The upper right door of a delivery robot has a 3 mm ABS outer skin. This part backs that skin, and joins it to the two arms on which the door swings.

- Datum: the door shaft's upright axis, at the middle of the lower arm. The upper arm is 276 mm higher.
- Each arm ends in an upright foot, whose face is 38 mm from the axis and looks outward at 45 degrees between forward and right.
- Each foot has two M4 screws, 77 and 92 mm from the axis along the face, forward and to the left. They reach 6 mm past it. The foot is 10 mm high, and ends 7 mm beyond the farther screw.
- At the upper arm the curved skin comes close to the foot.
- The skin's lower edge is 9 mm below the middle of the lower arm.
- Load: 200 N down on the open door's free edge, about 200 mm from the feet.
- The part is seen when the door is open.
- 3,000 a year, indoors.

The load twists the door about its two feet: 200 x 200/276 = 145 N pulls at one arm and pushes at the other. A single curved skin would flex there, so this part is a pan that closes it to a box about 18 mm deep.

It is moulded in ABS, like the skin, so both take the same adhesive and move alike with heat. The walls are 2 mm. A 7 mm flange runs round the pan for the bond, with 0.1 mm left for adhesive. Beside the lower foot, the skin's edge leaves room for only 1 mm of it.

Four 11 mm bosses take M4 inserts. They stand on two upright ribs that run from the pan's floor to the skin and are bonded there too, so screw forces reach the skin directly. Near the upper foot there is no depth for a standing boss, so the floor is recessed and the bosses are sunk. The mould opens along the bosses, at 45 degrees.

Ribs of 2.2 to 2.8 mm would leave sink lines down the face that is seen: the usual limit is 60% of the wall, or 1.2 mm on the 2 mm floor. So the ribs are 1.0 to 1.2 mm thick at the floor, and about 0.7 to 0.9 mm at the skin. The floor leans back toward the top, and the ribs' taper leans with it; with an upright taper, ribs of 1.2 mm at the top would have only 0.6 mm left at the bottom. Just behind the lower bosses the ribs stay 2.2 to 2.3 mm thick for the screw forces, as the bosses hide the marks there.

The part in CadQuery (millimetres):

```python
"""Upper inner panel right.

x is forward, y is to the robot's left, z is up; the origin lies on the floor under the robot's drive axle.
The brief's datum, on the door shaft's axis at the lower arm, is at (64, -216, 613).
The left panel is built first, and mirrored at the end.
"""

import math
import cadquery as cq

Y = cq.Vector(0, 1, 0)
Z = cq.Vector(0, 0, 1)
FAR = 400  # past every outer face
WALL = 3
FULLNESS = 3.4  # exponent of the body's oval
BODY_ROWS = [(-263, 30, 263, 30, 223), (-270, 105, 270, 105, 231), (-274, 185, 273, 185, 236), (-275, 275, 269.5, 275, 238.3),
             (-273, 370, 262, 370, 239), (-270, 475, 253, 472, 239), (-266, 588, 243.5, 577, 239), (-260, 705, 234.5, 675, 239),
             (-252, 825, 226.5, 754, 238), (-229, 927, 219, 819, 234.5), (-187, 1001, 210, 870, 226), (-152, 1050, 197, 909, 214.5),
             (-124, 1077.5, 182, 938, 203.5), (-94, 1085.5, 169, 962, 195), (-66, 1087, 158, 983, 188), (-40, 1087.5, 148, 1002, 181)]
DECK_Z = 594
HINGE = cq.Vector(64, 216, 0)
DOOR_ARM_Z = (19, 295)
DOOR_ARM_H = 10
LEAF_PULL, LEAF_FOOT, LEAF_SCREWS = 45, 38, (77, 92)  # the arm's foot faces this way, this far from the shaft


def tan(degrees):
    return math.tan(math.radians(degrees))


def polar(radius, degrees):
    return radius * math.cos(math.radians(degrees)), radius * math.sin(math.radians(degrees))


def outline(corners, workplane):
    """A closed wire through rounded corners (x, y, radius)."""
    points = [cq.Vector(x, y, 0) for x, y, _ in corners]
    for k, corner in enumerate(points):
        radius = corners[k][2]
        a = (points[k - 1] - corner).normalized()
        b = (points[(k + 1) % len(points)] - corner).normalized()
        half = math.acos(a.dot(b)) / 2
        start, end = corner + a * (radius / math.tan(half)), corner + b * (radius / math.tan(half))
        middle = corner + (a + b).normalized() * (radius * (1 / math.sin(half) - 1))
        workplane = workplane.lineTo(start.x, start.y) if k else workplane.moveTo(start.x, start.y)
        workplane = workplane.threePointArc((middle.x, middle.y), (end.x, end.y))
    return workplane.close().val()


def rod(at, way, d, length, draft=0):
    """A cylinder, or a cone that widens along its way by the draft."""
    if draft:
        return cq.Solid.makeCone(d / 2, d / 2 + length * tan(draft), length, at, way)
    return cq.Solid.makeCylinder(d / 2, length, at, way)


def grown(corners, by):
    """An anticlockwise outline of rounded corners, moved outward all round."""
    points, out = [cq.Vector(x, y, 0) for x, y, _ in corners], []
    for k, p in enumerate(points):
        a, b = (p - points[k - 1]).normalized(), (points[(k + 1) % len(points)] - p).normalized()
        q = p + (a + b).cross(Z) * (by / (1 + a.dot(b)))
        out.append((q.x, q.y, corners[k][2] + by * math.copysign(1, a.cross(b).z)))
    return out


def oval(a, b, centre, along, count=40):
    """A superellipse of half axes a and b, as a wire."""
    points = []
    for k in range(count):
        c, s = polar(1, 360 * k / count)
        radius = (abs(c) ** FULLNESS + abs(s) ** FULLNESS) ** (-1 / FULLNESS)
        points.append(centre + along * (a * radius * c) + Y * (b * radius * s))
    edge = cq.Edge.makeSpline(points, periodic=True, parameters=[float(k) for k in range(count + 1)])
    return cq.Wire.assembleEdges([edge])


def insert_hole(at, way, depth, draft=0.6):
    """Seat of an M4 heat-set insert, cored on down to the wall; the insert's knurl and the plastic that it moves are left out"""
    return rod(at, way, 5, 6.5).fuse(rod(at, way, 4.6, depth, -draft))


def skin(inset=0):
    """The body's outer form, or the same so far inside it."""
    rows = [(cq.Vector(xr, 0, zr), cq.Vector(xf, 0, zf), half) for xr, zr, xf, zf, half in BODY_ROWS]
    sections = []
    for k, (rear, front, half) in enumerate(rows):
        below, above = rows[max(k - 1, 0)], rows[min(k + 1, len(rows) - 1)]
        along = (front - rear).normalized()
        up = along.cross(Y)
        rear = rear + along * (inset / (above[0] - below[0]).normalized().dot(up))
        front = front - along * (inset / (above[1] - below[1]).normalized().dot(up))
        half -= inset * math.hypot(1, 2 * (above[2] - below[2]) / (above[0] + above[1] - below[0] - below[1]).dot(up))
        sections.append(oval((front - rear).Length / 2, half, (rear + front) * 0.5, along))
    return cq.Solid.makeLoft(sections)


def reach(at, way, form):
    """How far it is from a point to the skin."""
    inside = cq.Edge.makeLine(at - way * FAR, at + way * FAR).intersect(form)
    return max((v.Center() - at).dot(way) for v in inside.Vertices())


LEAF_WAY = cq.Vector(*polar(1, LEAF_PULL), 0)
LEAF_FEET = [HINGE + LEAF_WAY * LEAF_FOOT + LEAF_WAY.cross(Z) * along for along in LEAF_SCREWS]
INNER_OUTLINE = [(64, 605.5, 8), (145, 605.5, 20), (175, 635, 20), (259, 635, 8), (245, 820, 200), (230, 899, 8),
                 (178, 899, 16), (160, 922, 12), (68, 922, 12), (64, 880, 100)]
INNER_DEPTH, INNER_WALL, INNER_FLANGE, INNER_Z, BOND, LEAF_BOSS_D = 15, 2, 7, (604.5, 935), 0.1, 11
RIB_LEAN, RIB_LEAN_Z = 5.3, 786  # the ribs' taper leans back with the upper panel's floor, about this height


def leaf_view(out):
    """A workplane that faces the door shaft, this far out from it along the pull."""
    return cq.Workplane(cq.Plane(HINGE + LEAF_WAY * out, LEAF_WAY.cross(Z), LEAF_WAY * -1))


def inner_prism(grow, draft=0.6):
    """A prism along the pull, on the inner panel's outline; it widens toward the outside by the draft."""
    ends = [outline(grown(INNER_OUTLINE, grow + (out - 70) * tan(draft)), leaf_view(out)) for out in (-90, 110)]
    return cq.Solid.makeLoft(ends, True)


def arm_recess(grow=0):
    """Seats the upper arm's foot, where the skin comes close to it."""
    width, height, depth = 70 + 0.8 * grow, DOOR_ARM_H + 5 + 0.8 * grow, 30
    return (
        leaf_view(LEAF_FOOT + grow)
        .center(LEAF_SCREWS[1] - 25, DECK_Z + DOOR_ARM_Z[1])
        .rect(width, height)
        .workplane(offset=depth)
        .rect(width + 2 * depth, height + 2 * depth)
        .loft(ruled=True)
    )


def rib(half, z1=3 * FAR):
    """An upright rib along x, which thins toward the outside."""
    near, far = (half - out * tan(0.55) for out in (-25, 45))
    return (
        cq.Workplane("XY", origin=(0, 0, -FAR))
        .polyline([(-25, -near), (45, -far), (45, far), (-25, near)])
        .close()
        .extrude(z1 + FAR)
    )


def inner_panel():
    """A pan that is bonded to the skin by its flange and its two ribs; the door arms' bosses stand on these ribs."""
    floor, feet = WALL + INNER_DEPTH, [foot + Z * (DECK_Z + z) for z in DOOR_ARM_Z for foot in LEAF_FEET]
    floor_skin = skin(floor)
    lengths = [reach(p, LEAF_WAY, floor_skin) for p in feet]
    boss_top = feet[0].z + LEAF_BOSS_D / 2
    ribs = [rib(0.6).rotate((0, 0, RIB_LEAN_Z), (0, 1, RIB_LEAN_Z), -RIB_LEAN),  # at most 1.2 thick at the floor, against sink lines
            rib(1.3, boss_top).rotate((0, 0, boss_top), (0, 1, boss_top), 0.6)]  # behind the lower bosses, which hide the marks
    ribs = [r.rotate((0, 0, 0), (0, 0, 1), LEAF_PULL).translate(foot).val() for foot in LEAF_FEET for r in ribs]

    panel = (
        cq.Workplane(obj=inner_prism(0))
        .cut(floor_skin)
        .union(cq.Workplane(obj=inner_prism(INNER_FLANGE, 0)).cut(skin(WALL + BOND + INNER_WALL)))
        .cut(arm_recess())
    )
    for p, n in zip(feet, lengths):
        if n > 0:
            panel = panel.union(rod(p, LEAF_WAY, LEAF_BOSS_D, n + 6, 0.6))

    sunk = [rod(p, LEAF_WAY, LEAF_BOSS_D, 30, -0.6) for p, n in zip(feet, lengths) if n < 0]
    hollow = inner_prism(-INNER_WALL).cut(arm_recess(INNER_WALL).val(), *sunk, *ribs)
    panel = (
        panel.cut(cq.Workplane(obj=hollow.cut(skin(floor - INNER_WALL))))
        .intersect(cq.Workplane(origin=(0, 0, INNER_Z[0])).box(FAR, FAR, INNER_Z[1] - INNER_Z[0], centered=False))
        .intersect(skin(WALL + BOND))
    )
    for p, n in zip(feet, lengths):
        panel = panel.cut(cq.Workplane(obj=insert_hole(p, LEAF_WAY, max(n - 1, 10))))
    return panel


part = inner_panel()

result = part.mirror("XZ")
```
